A toothed belt loop runs round both ends of a robot's telescopic stage. At each end, a bracket on the stage's cap holds two rollers side by side.

- Datum: the rear roller's axis, 42 mm from the cap. The front roller's axis is 58.15 mm ahead at the same height.
- The cap is 12.7 mm thick, with holes for M5 x 25 screws 18.1 and 50.1 mm ahead of the datum.
- Each roller turns on a pin with a 10 mm stub, 9 mm long. A screw and washer on the bracket's far side draw the pin tight, so the stub must end inside the bracket.
- The belt's middle runs 17 mm from the bracket's face. Each of its two runs pulls toward the cap with up to 500 N.
- The next stage slides past 103 mm ahead of the datum.
- 600 brackets are needed a year, two to each robot.

The rollers must be parallel or the belt will climb their flanges. Both pin bores are therefore reamed to 10.02 mm in the same setting as the outline, in 6061 plate.

A thickness of 9.53 mm leaves the 9 mm stub half a millimetre short of the far face, so the washer clamps on the bracket. The belt pulls 1,000 N in total, 21.8 mm from the plate's middle. That bends the 102 mm wide foot to only 14 MPa. The tipping matters more: about the foot's edge the screws must hold 1,000 x 17 / 4.765 = 3.57 kN, or 1.8 kN for each M5. Their blind threads are 14 mm deep, and 12.3 mm of screw enters them.

The outline keeps about 22 mm round each pin and dips between them. Its front edge stays 23 mm clear of the sliding stage.

The part in CadQuery (millimetres):

```python
"""Roller bracket.

The origin is on the cap's face, in the middle of the plate's thickness: 42 mm from the rear roller's axis toward the cap, and 0.075 mm ahead of it.
Ahead is -y, and +z points away from the cap.
"""

import cadquery as cq

PLATE_10 = 9.53
BAR_22 = 22.225
PITCH = {3: 0.5, 4: 0.7, 5: 0.8, 6: 1, 8: 1.25, 10: 1.5, 12: 1.75, 16: 2}
TAP_DRILL = {3: 2.5, 4: 3.3, 5: 4.2, 6: 5, 8: 6.8, 10: 8.5, 12: 10.2, 16: 14}
GUIDE_15 = dict(rail_w=15, rail_h=15, screw=4, sunk=5.3, w=34, h=28, under=4.3, length=61.4, body=39.4, holes=(26, 26), thread=5)
PILOT_PLAY = 0.02
SEAT_DEPTH = 1.5
AT5 = dict(pitch=5, back=1.5, tooth=1.2, tip=2.5, cord=0.6, groove=(3.6, 1.3))
DOUBLING_BELT = AT5
DOUBLING_BELT_T = DOUBLING_BELT["back"] + DOUBLING_BELT["tooth"]
HEAD_Y = -539
BAR_T = 18.5
ROLLER_D = 40
PIN_STUB_D = 10
FIRST_Y = HEAD_Y - BAR_T - GUIDE_15["h"] + SEAT_DEPTH
FIRST_D = 68
PAD_T = 10
PAD_FACE = SEAT_DEPTH - FIRST_D - PAD_T
SECOND_Y = FIRST_Y + PAD_FACE - GUIDE_15["h"] + SEAT_DEPTH
CLAMP_D = BAR_22
ROLLER_Y = (SECOND_Y + CLAMP_D + DOUBLING_BELT_T + ROLLER_D / 2 - FIRST_Y, HEAD_Y - CLAMP_D - DOUBLING_BELT_T - ROLLER_D / 2 - FIRST_Y)
ROLLER_Z, BRACKET_R, BRACKET_WAIST = 42, 22, 5
BRACKET_SCREWS = [-50, -18]


def tap_blind(d, depth):
    """A tapped hole's space, up from the origin, with the drill's point at its end."""
    core = TAP_DRILL[d]
    floor = depth + 2.5 * PITCH[d]
    return (
        cq.Workplane("XZ")
        .polyline([(0, 0), (d / 2, 0), (d / 2, depth), (core / 2, depth), (core / 2, floor), (0, floor + 0.3 * core)])
        .close()
        .revolve(360, (0, 0, 0), (0, 1, 0))
    )


def make_roller_bracket():
    front, back, top = ROLLER_Y[0] - BRACKET_R, ROLLER_Y[1] + BRACKET_R, ROLLER_Z + BRACKET_R
    bracket = (
        cq.Workplane("YZ")
        .polyline([(front, 0), (back, 0), (back, top + BRACKET_WAIST), ((front + back) / 2, top - BRACKET_WAIST), (front, top + BRACKET_WAIST)])
        .close()
        .extrude(PLATE_10 / 2, both=True)
        .edges("(|X) and (not <Z)")
        .fillet(BRACKET_R)
    )
    bores = (
        cq.Workplane("YZ")
        .pushPoints([(y, ROLLER_Z) for y in ROLLER_Y])
        .circle((PIN_STUB_D + PILOT_PLAY) / 2)
        .extrude(PLATE_10 / 2, both=True)
    )
    bracket = bracket.cut(bores)
    for y in BRACKET_SCREWS:
        bracket = bracket.cut(tap_blind(5, 14).translate((0, y, 0)))
    return bracket


result = make_roller_bracket()
```
